- Sits at each end of a crawler's track wheel: takes the wheel's side thrust and holds the standing half of its seal.
- Datum: the thrust face, level with a shoulder on the fixed shaft. Outwards is positive.
- Shaft: 22.04 mm seat; the collar must stay put on it.
- The wheel's bronze flange, 25 mm inside and 39 outside, turns 0.2 mm in front of the datum.
- The wheel's face, with its own seal cup, lies at +6.3 mm. Leave 1 mm to it.
- Floating face seal, 42 × 58 mm; its half needs a square cup 62 mm wide and 10 deep.
- A steel wall stands at +25.3 mm.
- Side load: 4.2 kN, if one wheel carries a whole side of the machine in a turn.
- Oil within, wet grit outside.
- 1,600 a year.

Thrust face and bore have to be square to each other, so I turn both in one chucking, from C45 bar. The bore is reamed to 22 mm, which gives 0.04 mm of press on the shaft. A small chamfer at the thrust end leads it on.

A 38 mm boss carries the thrust face. It meets nearly the whole bronze flange, and 4.2 kN comes to about 8 MPa. It also passes through the seal's 42 mm ring with 2 mm to spare all round.

The cup opens at +7.3 mm, which leaves the 1 mm gap to the wheel. It is milled round the boss, 62 mm wide and 10 deep. A 70 mm outside diameter leaves a 4 mm wall round it, and the floor is 4 mm thick too.

Behind that, a 42 mm neck ends at +25.1 mm. With 0.2 mm to the wall, it passes the thrust on without a shim. Zinc keeps off rust. The bore and the thrust face are masked from it: 8 µm in the bore would add 0.016 mm to the press, and on the thrust face it would rub off into the oil.

CAD program (build123d, mm):

```python
"""Collar."""

from build123d import *

FRAME_W = 170
FRAME_T = 6
INSIDE = FRAME_W / 2 - FRAME_T
ROLLER_FACE = 60
BUSH_T = 3.5
SEAT_D = 22
END_PLAY = 0.2
CUP_D = 62
CUP_DEPTH = 10
SEAL_GAP = 1
COLLAR_D, COLLAR_BOSS, COLLAR_NECK, COLLAR_WALL, SIDE_PLAY = 70, 38, 42, 4, 0.2
LEAD_IN = 1


def outline(points, radius=0, plane=Plane.XY):
    """A polygon on a plane; a third number at a corner is the radius there."""
    with BuildSketch(plane) as sketch:
        Polygon(*[p[:2] for p in points], align=None)
        for p in points:
            if corner := (p[2] if len(p) > 2 else radius):
                fillet(sketch.vertices().sort_by_distance((p[0], p[1], 0))[0], corner)
    return sketch.sketch


def section(points):
    """Half the section of a round piece, from (radius, z) points."""
    return outline(points, plane=Plane.XZ)


def shoulder(face):
    """Where a collar stops on the shaft of a wheel with that face."""
    return face - CUP_DEPTH + BUSH_T + END_PLAY


def collar_back(face):
    """The collar's outer face, which lies to the steel wall; counted from the wheel's middle."""
    return face + INSIDE - SIDE_PLAY - ROLLER_FACE


def collar_profile():
    """As turned; z = 0 is the end of the boss, which takes the wheel's thrust."""
    bore, rim, end, c = SEAT_D / 2, ROLLER_FACE + SEAL_GAP - shoulder(ROLLER_FACE), collar_back(0) - shoulder(0), LEAD_IN / 2
    step = rim + CUP_DEPTH + COLLAR_WALL
    return [(bore, c), (bore + c, 0), (COLLAR_BOSS / 2 - c, 0), (COLLAR_BOSS / 2, c), (COLLAR_BOSS / 2, rim), (COLLAR_D / 2 - c, rim), (COLLAR_D / 2, rim + c), (COLLAR_D / 2, step - c),
            (COLLAR_D / 2 - c, step), (COLLAR_NECK / 2, step), (COLLAR_NECK / 2, end - 2 * LEAD_IN), (COLLAR_NECK / 2 - 2 * LEAD_IN, end), (bore, end)]


rim, c = collar_profile()[4][1], LEAD_IN / 2
with BuildPart() as collar:
    revolve(section(collar_profile()), Axis.Z)
    cup = [(COLLAR_BOSS / 2, rim), (CUP_D / 2 + c, rim), (CUP_D / 2, rim + c), (CUP_D / 2, rim + CUP_DEPTH), (COLLAR_BOSS / 2, rim + CUP_DEPTH)]
    revolve(section(cup), Axis.Z, mode=Mode.SUBTRACT)

result = collar.part
```
